This nut holds the cruise propeller on the drone's nose and is the first thing the air meets. The propeller's nylon hub is 20 mm across and 9 thick, and sits against a 16 mm shoulder. Past the hub, an M8 x 1.25 right-hand stud stands out by 12 mm.

The motor peaks at 1.2 N m and drives the propeller by friction at the hub's faces. Seen from ahead it turns anticlockwise. The controller also brakes it electrically. Crews change propellers in the field with a 4 mm bar from their kit.

Expect grass, dew and -10 to 40 °C. Nothing limits its length ahead of the hub. Yearly need: 1,000.

To drive 1.2 N m through two faces at about 6 mm radius and a friction of 0.2, the hub needs 1.2 / (2 x 0.2 x 0.006) = 500 N of clamping. An M8 thread gives that with about 0.8 N m on the bar.

Braking needs more. The nut can unscrew with the hub, so only the shoulder's face counts: a brake as strong as the motor's peak takes 1.2 / (0.2 x 0.006) = 1,000 N, or 1.6 N m on the bar. Nylon also creeps, and shrinks in the cold more than the stud does. So crews tighten to 3 N m, which gives about 3 / (0.2 x 0.008) = 1,875 N. That squeezes the hub and stretches the stud by only about 0.023 mm in all. Cooling by 30 K takes back about 9 x 30 x 0.00005 = 0.0135 mm, which would leave about 775 N: too little. So crews must tighten the nut to 3 N m again at the field, in the day's air, before each day's first flight. A further 10 K then takes about 370 N, and leaves about 500 N to spare for the day's creep.

The nut is turned from 6061 bar and anodised: light, round, and resistant to dew. Its clamping face is 18 mm across, just inside the hub. Over the face, 1,875 N is about 9 MPa on the nylon, and about 12 MPa at the smaller shoulder, which it bears.

The thread is 15 mm deep, so the 12 mm stud can't bottom before the hub is tight. The core hole goes to 17.5 mm. The cross hole for the bar lies at 22 mm, which leaves 2.4 mm of metal between them, or 0.4 mm at the tip of the core drill's point. It is 4.2 mm across: a 4 mm hole would be the bar's own size and have no play, and anodising would narrow it further.

Outside, a 5 mm straight rim runs into a curved nose, 30 mm long in all. Drive torque tends to tighten the right-hand thread; braking tends to loosen it, so crews must use the bar, and pull it to 3 N m: 30 N at 100 mm from the axis. That puts about 450 MPa of bending into the 4 mm bar where it enters the nut, so the bar must be of hardened steel; a mild steel one would bend.

The part in CadQuery (millimetres):

```python
"""Spinner nut."""

import cadquery as cq

SPINNER_L = 30
SPINNER_D = 18
SPINNER_THREAD = 15
STUD_D = 8
TOMMY_D, TOMMY_Z, SPINNER_DRILL = 4.2, 22, (6.8, 17.5)  # the cross hole has play for a 4 mm bar, also once anodised


def spinner_profile():
    """Radius and height from the face that clamps the propeller: the rim, a point on the flank, the tip."""
    return (SPINNER_D / 2, 5), (SPINNER_D * 0.38, 18), (1.2, SPINNER_L)


rim, flank, tip = spinner_profile()
nut = (
    cq.Workplane("XZ")
    .moveTo(0, 0)
    .lineTo(rim[0], 0)
    .lineTo(*rim)
    .threePointArc(flank, tip)
    .lineTo(0, SPINNER_L)
    .close()
    .revolve(360, (0, 0, 0), (0, 1, 0))
    .faces("<Z").workplane().hole(STUD_D, SPINNER_THREAD)  # M8
    .faces("<Z").workplane().hole(*SPINNER_DRILL)
)
tommy_hole = (
    cq.Workplane("YZ", origin=(0, 0, TOMMY_Z))
    .circle(TOMMY_D / 2)
    .extrude(SPINNER_D, both=True)
)

result = nut.cut(tommy_hole)
```
